A small ball bearing, 10 × 19 × 5 mm, lies flush in the floor of a 50 mm round seat in a welding robot's forearm, and this piece must hold its outer ring in against a thrust of about 120 N from the reducer behind. The inner ring, 12.9 mm across, and a 12.6 mm spacer on it turn at up to 4,000 rpm; six M4 cap screws on a 38 mm circle already pass through the same floor to hold the reducer, and a pulley runs 6 mm above the floor, its 18 mm hub 2 mm above it. The space is dry, and 4,000 a year are wanted.

The six reducer screws surround the bearing, so a flat disc under their heads needs no fastening of its own. It is 48 mm across, to drop into the 50 mm seat, with 4.5 mm screw holes.

The 16 mm bore covers the outer ring by 1.5 mm all round and clears the turning inner ring by more than 1.5 mm.

Height is short. The screw heads take 4 of the 6 mm under the pulley, so the disc is 1 mm thick and leaves 1 mm free, there and under the pulley's hub. That is strong enough: if only the six 7 mm heads hold it, 120 N on a 6.75 mm lever gives 19 N mm per mm of width, or about 116 MPa, half of S235's yield.

It is laser cut from sheet, tumbled so that no burr lifts it off the bearing, and zinc plated.

The model, in CadQuery:

```python
"""Bend bearing keeper. Holds the bend shaft's outer bearing in, which alone locates the shaft and takes the thrust of the wave generator"""

import cadquery as cq

CLEARANCE = {3: 3.4, 4: 4.5, 5: 5.5, 6: 6.6, 8: 9, 10: 11, 12: 13.5, 16: 18}

BEND_OUTPUT_SCREWS = (38, 6)  # diameter of the circle, count
SMALL_RELIEF = 16

circle, count = BEND_OUTPUT_SCREWS

result = (
    cq.Workplane("XY")
    .circle(24)
    .circle(SMALL_RELIEF / 2)
    .polarArray(circle / 2, 0, 360, count)
    .circle(CLEARANCE[4] / 2)
    .extrude(1)
)
```
